Two joints of a robot arm hang a link between cheeks, with the drive in one cheek and this part in the other, where it carries the link's ball bearing and lets a loom, 21 × 13 mm in section, pass along the joint's axis. A split nylon bush with a 1.2 mm wall snaps into this part's bore from outside, and keeps the loom off the metal. From the cheek's outer seat inward, the cheek is 7.5 mm thick with a 70 mm bore and eight M4 threads on a 78 mm circle, in a round pocket of 86 mm; the bearing, 50 × 65 × 7 mm, begins 9 mm in, and the part enters from outside. The bearing's load reaches 1.7 kN across the axis as the arm swings, and 400 are needed a year.

The bearing sits just behind the cheek, so this is a short flanged sleeve. An 85 mm flange, 5 mm thick, takes eight M4 screws. A 69.97 mm pilot centres it in the cheek, and a 53 mm shoulder stops the bearing's inner ring 1.5 mm clear of the cheek.

The bore is 42 mm, which leaves 4 mm of wall under the 50 mm journal. The bearing's middle is 5 mm from the cheek, so the bending moment is 1,700 × 5 = 8.5 N m. The section modulus is about 6,200 mm³, and the stress is under 2 MPa. The loom can have all the room that the wall does not need.

I turn it from C45 because the journal is ground to hold the inner ring without creep. Pilot and bore come from one chucking, and the journal is then ground true to them. The bore is bevelled by 2 mm at the flange, where the bush goes in, and by 1 mm at the tip, where its barb springs out. Inside the bush, 39.6 mm stays free for the loom.

The part in CadQuery (millimetres):

```python
"""Arm trunnion. z = 0 is the cheek's outer seat, and z points out of the cheek, so the journal lies at negative z."""

import cadquery as cq

GAP = 1.5  # between a cheek and the link that it carries
LEAD_IN = 0.5  # chamfer at the mouth of a bore
SLIP = 0.03
GRIP = 0.015
CLEAR = {2.5: 2.9, 3: 3.4, 4: 4.5, 5: 5.5, 6: 6.6, 8: 9}

FLANGE, FLANGE_T = 85, 5
BODY = 70
PCD, COUNT, SCREW = 78, 8, 4
BEARING_BORE, BEARING_WIDTH = 50, 7  # 6810
CHEEK = 7.5
BORE = 42


def trunnion_section(stock=0):
    """From the journal's tip up the outside, and down the bore; stock is left on the journal for grinding."""
    flange, pilot, bore = FLANGE / 2, (BODY - SLIP) / 2, BORE / 2
    shoulder, journal = BEARING_BORE / 2 + 1.5, (BEARING_BORE + GRIP) / 2 + stock
    c, step, tip = LEAD_IN, -CHEEK - GAP, -CHEEK - GAP - BEARING_WIDTH
    outside = [
        (journal - c, tip),
        (journal, tip + c),
        (journal, step),
        (shoulder, step),
        (shoulder, -CHEEK),
        (pilot - c, -CHEEK),
        (pilot, c - CHEEK),
        (pilot, 0),
        (flange, 0),
        (flange, FLANGE_T - c),
        (flange - c, FLANGE_T),
    ]
    return outside + [(bore + 2, FLANGE_T), (bore, FLANGE_T - 2), (bore, tip + 1), (bore + 1, tip)]


pin = (
    cq.Workplane("XZ")
    .polyline(trunnion_section())
    .close()
    .revolve(360, (0, 0, 0), (0, 1, 0))
    .faces(">Z")
    .workplane(origin=(0, 0, FLANGE_T))
    .polarArray(PCD / 2, 180 / COUNT, 360, COUNT)
    .hole(CLEAR[SCREW])
)

result = pin
```
